When a child strokes a toy kitten's back, this part sinks under the coat and works a switch. All heights are from the lower end of a guide bore in the trunk shell, 5.0 mm wide and 10.5 mm long: at its top opens a well of 36.4 × 24.4 mm with 8.2 mm corners, the crown of the back is about 20 mm up, and the switch's plunger ends 2.4 mm down, closes after 1 mm, bottoms at 2.5 mm and needs 0.8 N. A coil spring, 9 mm outside and 8.1 mm inside, stands on the well's floor and pushes up with 0.8 N at a length of 6.5 mm; the part must also survive a 50 N press, without passing it to the switch, in 300,000 toys a year.

The travel has to lie between 1 mm, where the switch closes, and 2.5 mm, where it bottoms. I set 1.8 mm. Two legs, each 1.3 × 16 mm, stop that far above the well's floor and land on it, and so does the collar round the stem. At 50 N the three carry 0.8 MPa; the collar alone would carry under 3 MPa.

The plate is moulded in ABS, 36 × 24 mm with a 1.8 mm wall that follows the curve of the back. A 4.8 mm stem runs the full length of the guide, so a stroke near one edge tilts the plate little. A 7.2 mm collar centres the spring, which bears on a seat 17 mm up.

A 1.8 mm pilot in the stem's end takes a screw and washer. The washer stops the plate's rise at the guide, and with the head it fills the 2.4 mm down to the plunger. The stem is cored from above to keep its walls near 1.5 mm; the coat hides that hole.

The part in CadQuery (millimetres):

```python
"""Back plate. A piece of the back that sinks under a stroking hand; its stem presses the switch on the board.
The origin is the whole toy's: the guide bore's lower end, from which the brief counts heights, lies at x = -68, z = 38.5."""

import math
import cadquery as cq

PLUSH = 2  # backing and pressed pile
WAIST_Z = 26  # the trunk's widest line
FULL = (2.3, 4)  # a round back over a flat belly
TRUNK = dict(start=24, end=22, rows=[
    (-115, -34, 34, -2, 61, FULL, WAIST_Z), (-78, -38, 38, -4, 61.5, FULL, WAIST_Z), (-60, -37, 37, -4, 60, FULL, WAIST_Z),
    (-40, -35, 35, -4, 57, FULL, WAIST_Z), (-16, -34, 34, -4, 59, FULL, WAIST_Z), (33, -31, 31, -4, 55, FULL, WAIST_Z)])
DRAFT = 0.7
PILOT_D = 1.8
SHELL_OUT = PLUSH + 0.15
PLATE_X = -68
PLATE = (36, 24)
PLATE_TRAVEL = 1.8
WELL_Z, GUIDE_Z, SEAT_Z, STEM_D = 49, 38.5, 55.5, 4.8
PLATE_SPRING = dict(wire=0.45, outer=9, active_coils=3, free_length=10.5, fitted_length=SEAT_Z - WELL_Z)


def section(x, y0, y1, z0, z1, n, mid):
    """24 points round the outline across X at x: y0 to y1 wide at height mid, z0 to z1 high. n: 2 an ellipse, 4 nearly square (above, below). Both halves lean in from mid by 2 degrees of draft."""
    y, half, points = (y0 + y1) / 2, (y1 - y0) / 2, []
    for way, high, power in ((1, z1 - mid, n[0]), (-1, z0 - mid, n[1])):
        lean = math.tan(math.radians(2)) * abs(high)
        turns = [k * math.pi / 200 for k in range(201)]
        rise = [abs(math.sin(t)) ** (2 / power) if 0 < k < 200 else 0 for k, t in enumerate(turns)]
        fine = [(y + way * (half - lean * r) * math.copysign(abs(math.cos(t)) ** (2 / power), math.cos(t)), mid + high * r) for t, r in zip(turns, rise)]
        run = [0]
        for a, b in zip(fine, fine[1:]):
            run.append(run[-1] + math.dist(a, b))
        for k in range(12):
            s = run[-1] * k / 12
            i = sum(r <= s for r in run) - 1
            t = (s - run[i]) / (run[i + 1] - run[i])
            points.append(cq.Vector(x, *(a + (b - a) * t for a, b in zip(fine[i], fine[i + 1]))))
    return points[15:] + points[:15]


def domed(row, depth, tip):
    """Rows that close an end over depth, to a flat that is `tip` times as wide."""
    x, y0, y1, z0, z1, n, mid = row
    y = (y0 + y1) / 2
    return [(x + depth * (1 - math.sqrt(1 - f * f)), y + (y0 - y) * f, y + (y1 - y) * f, mid + (z0 - mid) * f, mid + (z1 - mid) * f, n, mid)
            for f in (tip, 0.2, 0.3, 0.4, 0.5, 0.6, 0.7, 0.8, 0.87, 0.93, 0.97, 0.99, 1) if f >= tip]


def even(rows):
    """Rows at even steps, on curves that pass through the given ones and never overshoot them."""
    flat = [(*r[:5], *r[5], r[6]) for r in rows]
    steps = [math.hypot(b[0] - a[0], max(abs(v - u) for u, v in zip(a[1:5], b[1:5]))) for a, b in zip(flat, flat[1:])]
    rates = [[(v - u) / h for u, v in zip(a, b)] for a, b, h in zip(flat, flat[1:], steps)]
    slopes = [rates[0], *([2 * p * q / (p + q) if p * q > 0 else 0 for p, q in zip(a, b)] for a, b in zip(rates, rates[1:])), rates[-1]]
    out, count = [], min(max(round(sum(steps) / 4), 16), 34)
    for i in range(count):
        s, k = i * sum(steps) / (count - 1), 0
        while k < len(steps) - 1 and s > steps[k]:
            s, k = s - steps[k], k + 1
        t, h = s / steps[k], steps[k]
        r = [(1 + 2 * t) * (1 - t) ** 2 * a + t * (1 - t) ** 2 * h * p + t * t * (3 - 2 * t) * b + t * t * (t - 1) * h * q
             for a, b, p, q in zip(flat[k], flat[k + 1], slopes[k], slopes[k + 1])]
        out.append((*r[:5], (r[5], r[6]), r[7]))
    return out


def body(rows, start, end, under=0.0, tip=0.12):
    """A smooth solid along X through rows (x, y0, y1, z0, z1, n, mid), its surface lying `under` below the one that the rows give. start, end: the depth of a dome there."""
    for way, depth in ((1, start), (-1, end)):
        first, *rest = rows[::way]
        rows = (domed(first, way * depth, tip) + rest)[::way]
    grid, wires = [section(*r) for r in even(rows)], []
    for k, ring in enumerate(grid):
        before, after = grid[max(k - 1, 0)], grid[min(k + 1, len(grid) - 1)]
        points = [p - (ring[(j + 1) % 24] - ring[j - 1]).cross(after[j] - before[j]).normalized() * under for j, p in enumerate(ring)]
        if k in (0, len(grid) - 1):
            x = sum(q.x for q in points) / 24
            points = [cq.Vector(x, p.y, p.z) for p in points]
        wires.append(cq.Wire.assembleEdges([cq.Edge.makeSpline(points, periodic=True, parameters=list(range(25)))]))
    return cq.Workplane(obj=cq.Solid.makeLoft(wires))


def trunk(under):
    return body(under=under, **TRUNK)


SLOPE = math.tan(math.radians(DRAFT))


def post(tip, length, d):
    """A round boss, or the pin that forms a hole: d at its tip, growing by the draft upwards."""
    return cq.Workplane(obj=cq.Solid.makeCone(d / 2, d / 2 + length * SLOPE, length, cq.Vector(*tip), cq.Vector(0, 0, 1)))


def screw_hole(mouth, depth, d=PILOT_D, lead=0.3, draft=0.55):
    """A hole with a lead-in, d across at half its depth."""
    flare = depth / 2 * math.tan(math.radians(draft))
    return (
        cq.Workplane("XZ", origin=mouth)
        .polyline([(0, 0), (d / 2 + flare + lead, 0), (d / 2 + flare, lead), (d / 2 - flare, depth), (0, depth)])
        .close()
        .revolve(360, (0, 0), (0, 1))
    )


def rib(tip, length, w, h, radius=0):
    """A rib, pad or pocket: w (along x) by h at its tip, growing by the draft upwards."""
    ends = []
    for along in (0, length):
        grow = along * SLOPE
        end = cq.Sketch().rect(w + 2 * grow, h + 2 * grow)
        if radius:
            end = end.vertices().fillet(radius + grow)
        ends.append(end.moved(cq.Location(cq.Vector(0, 0, along))))
    return cq.Workplane("XY", origin=tip).placeSketch(*ends).loft(ruled=True, clean=False)


mid_wall = trunk(SHELL_OUT + 0.7)


def inside_trunk(solid):
    """Bosses and ribs, ended in the middle of the wall."""
    return solid.intersect(mid_wall, clean=False)


plate = (
    trunk(SHELL_OUT)
    .intersect(rib((PLATE_X, 0, WELL_Z + 1), 15, *PLATE, 8), clean=False)
    .cut(trunk(SHELL_OUT + 1.8), clean=False)
    .union(inside_trunk(post((PLATE_X, 0, SEAT_Z), 4, PLATE_SPRING["outer"] + 1)), clean=False)
)
for u in (-13, 13):  # legs that land in the well
    plate = plate.union(inside_trunk(rib((PLATE_X + u, 0, WELL_Z + PLATE_TRAVEL), 10, 1.3, 16)), clean=False)

result = (
    plate
    .union(post((PLATE_X, 0, WELL_Z + PLATE_TRAVEL), SEAT_Z - WELL_Z - 1, STEM_D + 2.4), clean=False)
    .union(post((PLATE_X, 0, GUIDE_Z), WELL_Z + PLATE_TRAVEL - GUIDE_Z + 0.5, STEM_D), clean=False)
    .cut(screw_hole((PLATE_X, 0, GUIDE_Z), 7), clean=False)
    .cut(post((PLATE_X, 0, GUIDE_Z + 8.5), 8, 2.2), clean=False)
    .cut(post((PLATE_X, 0, WELL_Z + 3), 10, 4.2), clean=False)
)
```
